- Mounts a servo motor in a robot's wrist, and lets its toothed belt be tensioned.
- Datum: the motor's axis in its middle position, on the wrist's milled side face. The belt runs along x.
- Motor: 60 mm square flange, pilot 50 mm in diameter and 3.5 mm long, four screw holes for M4 on a 70 mm circle, at 45°. It hangs inward through a window of 66 mm (x) by 63 mm.
- Wrist face: four M4 threads at x = ±18, y = ±38.5 mm.
- The belt needs 1.5 mm of travel either way along x.
- Belt pull: 1.7 N m at a radius of 22.3 mm, so 76 N, plus tension.
- A cover's wall stands at y = ±48 mm, with bosses of 6 mm radius at x = -40, y = ±44 and x = 38, y = ±43 mm.
- Dry inside. 800 a year.

The motor has to slide 3 mm in all and then stay put, under the belt's pull of 76 N and its tension. A flat plate in slots is enough; an idler would add a bearing and wear the belt's back.

It is S235, 5 mm thick, laser cut, tapped and zinc plated. The thickness gives the motor's M4 screws seven turns of thread and takes in the whole 3.5 mm pilot. The hole for the pilot is 50.4 mm.

Four slots, 4.6 mm wide, let the plate move 1.5 mm each way along the belt. They lie at y = ±38.5 mm, outside the window, so the plate rests on solid metal under each screw.

The outline is 60 × 88 mm. Its corners are cut back to x = ±25 at the top and bottom edges, so that the plate passes the cover's bosses at either end of its travel.

The model, in CadQuery:

```python
"""J5 motor plate."""

import cadquery as cq

MOTOR_PILOT, MOTOR_PCD, MOTOR_SCREW = 50, 70, 4
MOTOR_PLATE_SCREWS = [(u * 18, v * 38.5) for u in (-1, 1) for v in (-1, 1)]
MOTOR_PLATE, MOTOR_PLATE_SHEET, BELT_TAKE_UP = [(30, 33), (25, 44)], 5, 1.5  # its corners clear the cover by 3


def motor_plate_outline():
    return [(u * x, v * y) for u, v in ((1, 1), (-1, 1), (-1, -1), (1, -1)) for x, y in MOTOR_PLATE[::u * v]]


def make_j5_motor_plate():
    """Slides in its slots to tension the belt."""
    return (
        cq.Workplane("XY")
        .polyline(motor_plate_outline())
        .close()
        .extrude(MOTOR_PLATE_SHEET)
        .edges("|Z")
        .fillet(5)
        .faces(">Z")
        .workplane(origin=(0, 0, MOTOR_PLATE_SHEET))
        .tag("top")
        .hole(MOTOR_PILOT + 0.4)
        .workplaneFromTagged("top")
        .pushPoints(MOTOR_PLATE_SCREWS)
        .slot2D(2 * BELT_TAKE_UP + 2 * 2.3, 2 * 2.3)
        .cutThruAll()
        # motor threads
        .workplaneFromTagged("top")
        .polarArray(MOTOR_PCD / 2, 45, 360, 4)
        .hole(MOTOR_SCREW)
    )


result = make_j5_motor_plate()
```
